Three small pinion shafts in each robot wrist run in pairs of ball bearings. This piece keeps the outer rings of a pair apart.

- Bearings: 25 x 47 x 12 mm, in a bore of 47 mm, with their middles 47 mm apart.
- An inner spacer of 30 mm outside diameter turns with the shaft between the inner rings. This piece must not touch it, or the inner rings.
- The gears are spur gears, so there is no steady thrust; the piece takes the push of assembly.
- It must slide into the bore by hand, and lets oil or grease pass.
- 3,000 a year.

The length follows from the bearings: 47 less one bearing's width of 12 is 35 mm. It has to match the inner spacer closely, because any difference becomes play or preload in the bearings. Both end faces are therefore turned square to the axis.

I take 46.8 mm outside, 0.2 under the bore, so it drops in and the bearings alone do the centring. A 41 mm bore leaves a wall of 2.9 mm, which bears on the outer rings and stays 5.5 mm clear of the turning spacer. Edges are broken 0.3 mm to keep burrs off the bearing faces. With so little load, plain C45 tube is enough, turned without hardening.

The part in build123d (millimetres):

```python
"""Bearing spacer."""

import math
from build123d import *

def on(plane, place):
    """The plane that lies at a place in another plane's coordinates."""
    return Plane(plane.location * place)


def turned(profile, plane=Plane.XY, mode=Mode.ADD):
    """Revolves (radius, height) or (radius, height, fillet) corners about the plane's normal."""
    return revolve(Face(outline(on(plane, Rot(90, 0, 0)), profile)), Axis(plane.origin, plane.z_dir), mode=mode)


def stepped(steps, bore=0, edge=0.5):
    """The profile of a shaft or bush from (diameter, from, to) steps, chamfered at both ends."""
    points = [(d / 2, z) for d, low, high in steps for z in (low, high)]
    (r0, z0), (r1, z1) = points[0], points[-1]
    inside = [(bore / 2 + edge, z1), (bore / 2, z1 - edge), (bore / 2, z0 + edge), (bore / 2 + edge, z0)] if bore else [(0, z1), (0, z0)]
    return [(r0 - edge, z0), (r0, z0 + edge), *points[1:-1], (r1, z1 - edge), (r1 - edge, z1), *inside]


def tube(d, low, high, bore=0, plane=Plane.XY, mode=Mode.ADD):
    return turned([(bore / 2, low), (d / 2, low), (d / 2, high), (bore / 2, high)], plane, mode)


def outline(plane, points, radius=0):
    """A closed outline on a plane. Corners are rounded by radius, or by their own third number."""
    path = []
    for before, here, after in zip([points[-1], *points], points, [*points[1:], points[0]]):
        r, corner = here[2] if len(here) > 2 else radius, Vector(here[:2])
        a, b = (Vector(before[:2]) - corner).normalized(), (Vector(after[:2]) - corner).normalized()
        half = math.radians(a.get_angle(b)) / 2
        arc = [a * (r / math.tan(half)), (a + b).normalized() * (r / math.sin(half) - r), b * (r / math.tan(half))] if r else [Vector()]
        path.append([plane.from_local_coords(corner + step) for step in arc])
    edges = []
    for here, after in zip(path, [*path[1:], path[0]]):
        edges += [Edge.make_three_point_arc(*here)] if len(here) > 1 else []
        edges.append(Edge.make_line(here[-1], after[0]))
    return Wire(edges)


BEARINGS = {"6000": (10, 26, 8), "6001": (12, 28, 8), "7202": (15, 35, 11), "6005": (25, 47, 12), "6906": (30, 47, 9), "6810": (50, 65, 7)}  # ISO 15
PINION_SPACER = (25.1, 30, 35)
BEARING_SPACER = (41, BEARINGS["6005"][1] - 0.2, PINION_SPACER[2])
PINION_SPACER_PROFILE, BEARING_SPACER_PROFILE = [stepped([(outside, 0, length)], bore, 0.3) for bore, outside, length in (PINION_SPACER, BEARING_SPACER)]


def make_turned(profile, *grooves):
    with BuildPart() as part:
        turned(profile)
        for d, low, high in grooves:
            tube(d + 6, low, high, d, mode=Mode.SUBTRACT)
    return part.part


result = make_turned(BEARING_SPACER_PROFILE)
```
